Twelve bamboo instruments, 1.6 kg in all, hang in a row from one bar that falls 9° to the right. Please design that bar.

Take x = 0 as the middle of the machine:

- Two uprights, 20 mm wide, stand at x = -410 and +410. The bar lies against their rear faces, held by one M5 screw each. Its ends should be flush with their outer sides and vertical.
- Hanger clips press on the bar's front face, each under an M4 screw. The first is at x = -298.5 and the rest follow every 55 mm, all on the bar's centre line.

The bar passes through the instruments' frames: there is 40 mm of depth behind the front face, and 14 mm of height above each clip's screw. The instruments are shaken at 9 Hz and strike at 18 Hz, so the loaded bar must not ring near either. Ten a year.

Stiffness decides the section. A 20 x 10 mm flat would fit, but with the row on it, it rings fore and aft at about 14 Hz, close to the 18 Hz strikes.

A 20 x 20 x 3 mm square tube has 10,100 mm⁴ both ways. With 2.1 kg on an 830 mm span, most of it hung within the middle 610 mm, it comes to about 35 Hz on rigid pinned ends. Real uprights give a little, so the loaded bar should be tapped and measured.

The material is 6063-T6, sawn to 850 mm along the slope. Both ends are mitred 9°, which makes them vertical once the bar hangs. Two 5.5 mm holes go right through for the uprights.

The twelve hanger holes are tapped M4 in the front wall only. Its 3 mm hold four turns of thread, plenty for such light instruments, and no nuts are needed inside the tube. Along the bar their pitch is 55 / cos 9° = 55.7 mm.

CAD program (OpenSCAD, mm):

```openscad
// Crossbar. Square tube, front face up, with ends that stand upright when it slopes.

$fn = 96;

PROFILE = 20;
M5_CLEAR = 5.5;
HALF = PROFILE / 2;
WIDTH = 840;
SIDE_X = WIDTH / 2 - HALF;
BAR_H = 20;
BAR_SLOPE = 9;
// square tube: loaded, it rings at about 35 Hz on rigid pinned ends, just under
// four times the shaking rate; real uprights lower that
BAR_T = 20;
BAR_WALL = 3;
BAR_R = 0.5;
NOTES = ["D5", "Eb5", "E5", "F5", "Gb5", "G5", "Ab5", "A5", "Bb5", "B5", "C6", "Db6"];
STATIONS = [0 : len(NOTES) - 1];
PITCH = 55;
FIRST_X = -312;
CLIP_EAR = 13.5;
eps = 0.01;

function station_x(k) = FIRST_X + k * PITCH;

// How far along the crossbar a place x lies.
function on_bar(x) = x / cos(BAR_SLOPE);

end = on_bar(WIDTH / 2);

module tube_profile() {
    difference() {
        offset(r = BAR_R)
            square([BAR_H - 2 * BAR_R, BAR_T - 2 * BAR_R], center = true);
        square([BAR_H - 2 * BAR_WALL, BAR_T - 2 * BAR_WALL], center = true);
    }
}

// Square tube along x, sheared so that its ends lean by the slope.
module tube() {
    multmatrix([
        [1, -tan(BAR_SLOPE), 0, 0],
        [0, 1, 0, 0],
        [0, 0, 1, -BAR_T / 2],
        [0, 0, 0, 1]
    ])
        rotate([90, 0, 90])
            linear_extrude(height = 2 * end, center = true)
                tube_profile();
}

// Hole down from the front face.
module hole(d, depth) {
    translate([0, 0, -depth - eps])
        cylinder(d = d, h = depth + 2 * eps);
}

difference() {
    tube();
    for (s = [-1, 1])
        translate([on_bar(s * SIDE_X), 0, 0])
            hole(M5_CLEAR, BAR_T);
    for (k = STATIONS)
        translate([on_bar(station_x(k) + CLIP_EAR), 0, 0])
            hole(4, BAR_WALL);
}
```
